Water spilt while filling a small robot's tank collects in a dish round the filler. It must not run down between dish and tank onto the electronics below.

- The tank's top is flat. A round neck, 10 mm across at its foot, rises from it.
- The dish's underside lies 2 mm above the tank's top. Its hole for the neck is 10.5 mm; it is flat to 6.9 mm from the neck's axis on three sides and farther on the fourth, then curves upward.
- Head of water: about 5 mm, for minutes at a time.
- The two faces are screwed together once and may vary by a few tenths of a millimetre.
- One per robot, 100,000 a year.

The gap varies and the pressure is only about 50 Pa, so a soft ring is enough. I use closed-cell foam, because open cells would soak the water through.

The ring is 3 mm thick and is squeezed by a third, to 2 mm. That still leaves squeeze if the gap grows by a few tenths. Its 10 mm hole fits the foot of the neck, which centres it with no other feature. The outside is 16 mm, so the ring is 3 mm wide and reaches past the nearest edges of the dish's flat underside, even if it sits a little off centre.

With a plain ring in sheet material, one stroke of a steel-rule die makes the whole part.

The model, in build123d:

```python
"""Filler seal."""

from build123d import *

WALL = 1.5  # of the small mouldings
FILL_D = 7
FILLER_SEAL_D, FILLER_SEAL_T = 16, 3  # closed-cell foam between dish and tank, squeezed to 2
ORIGIN = [(0, 0)]


def polygon(points, plane=Plane.XY):
    """Sketch of a polygon; a third number rounds that corner."""
    with BuildSketch(plane) as outline:
        Polygon(*[point[:2] for point in points], align=None)
        for point in points:
            if any(point[2:]):
                fillet(outline.vertices().sort_by_distance((*point[:2], 0))[0], point[2])
    return outline.sketch


def turned(profile, places=ORIGIN, mode=Mode.ADD):
    """Revolves a profile of (radius, height) about an upright axis at each place."""
    solid = revolve(polygon(profile, Plane.XZ), Axis.Z, mode=Mode.PRIVATE)
    with Locations(*places):
        add(solid, mode=mode)


def ring(inner_d, outer_d, low, high, places=ORIGIN, mode=Mode.ADD):
    turned([(inner_d / 2, low), (outer_d / 2, low), (outer_d / 2, high), (inner_d / 2, high)], places, mode)


with BuildPart() as seal:
    ring(FILL_D + 2 * WALL, FILLER_SEAL_D, 0, FILLER_SEAL_T)

result = seal.part
```
